One small bearing piece is to serve three places on a machine cabinet, nine times per machine and 1,800 times a year. An M5 button-head screw, head 9.5 mm, fixes it each time.

1. **Door hinges (4).** The door's flange, 1.2 mm steel, turns about it in an 8.5 mm hole. The lower one carries the door, up to 40 N, and holds it 2 mm above the rail. The gap at the top is 3 mm.
2. **Door stays (4).** A 2.5 mm steel strip turns or slides on it by an 8.5 mm hole or slot, and must not lift off.
3. **Pendant hook (1).** A hand-held control hangs on it by a slot 8.5 mm wide in a 3.1 mm lip. The space behind the lip is 15.5 mm wide.

The screw must be fully tight while the sheet stays free to move. Motion is slow and occasional, in a dusty workshop.

A flanged bush does all three jobs if it can be fitted either way up. The spigot is 8 mm in diameter, running in the 8.5 mm holes. It is 4 mm long below the collar, so even the 3.1 mm lip keeps 0.9 mm of play when the screw is tight.

The collar is 14 mm across and 2 mm thick. Under a door it sets the 2 mm gap and carries the weight: 40 N on 97 mm² is 0.4 MPa. Turned over, it becomes the head that keeps a stay or the pendant from slipping off, and it passes into the 15.5 mm space.

The 5.2 mm bore centres the M5 screw closely. The screw clamps the bush itself, so the bush stands still and the sheet turns on it.

Brass slides on steel without seizing. Free-cutting C360 bar is turned in one clamping and needs no coating.

The model, in FreeCAD:

```python
"""Pivot bush."""

import FreeCAD as App
import Part
from FreeCAD import Vector

DOOR_GAPS = (2, 3)
BUSH_D, BUSH_L, BUSH_BORE, COLLAR_D, COLLAR_T = 8, 6, 5.2, 14, DOOR_GAPS[0]


def half_section(points):
    """The section of a round piece, from (diameter, z) corners."""
    corners = [Vector(d / 2, 0, z) for d, z in points]
    return Part.Face(Part.makePolygon(corners + corners[:1]))


bush = half_section([(BUSH_BORE, 0), (COLLAR_D, 0), (COLLAR_D, COLLAR_T), (BUSH_D, COLLAR_T), (BUSH_D, BUSH_L), (BUSH_BORE, BUSH_L)]).revolve(Vector(0, 0, 0), Vector(0, 0, 1), 360)

result = bush
Part.show(result)
```
